The floor frame of a welding cell stands on rails of rectangular steel tube. Their open ends would collect water and weld spatter. Design the piece that closes one end.

- The tube is 127 × 101.6 mm outside with a 6.35 mm wall. Its corner radii are 12.7 mm outside and 6.35 mm inside.
- The end is sawn square.
- The closure is permanent and tight against dripping water. It is painted together with the frame.
- Nothing, including whatever fastens it, may stand out past the tube's four sides.
- It may add up to 10 mm to the tube's length.
- It carries no load beyond a kick or a knock from a pallet truck.
- 1,600 are needed a year.

The cap only has to seal, so it is a flat plate of 3.04 mm S235, laser cut and welded on all round. S235 welds readily to the tube and takes the same paint.

The outline decides whether the weld works. A cap as large as the tube would leave the bead standing out past the sides. One that drops inside would need a close fit to a sawn tube.

I make it one wall thickness smaller than the tube each way: 120.65 × 95.25 mm. It then rests on the inner half of the wall, and a ledge of 3.2 mm stays free all round for the fillet. The corner radius is 9.5 mm, which is 12.7 less 3.2, so the ledge keeps its width round the corners.

There are no holes and no handed sides, so it can go on either way round.

The part in CadQuery (millimetres):

```python
"""Rail cap."""

import cadquery as cq

SHEET_3 = 3.04
RAIL = (127, 101.6, 6.35)

wide, high, wall = RAIL

result = (
    cq.Workplane("XY")
    .rect(wide - wall, high - wall)
    .extrude(SHEET_3)
    .edges("|Z")
    .fillet(1.5 * wall)
)
```
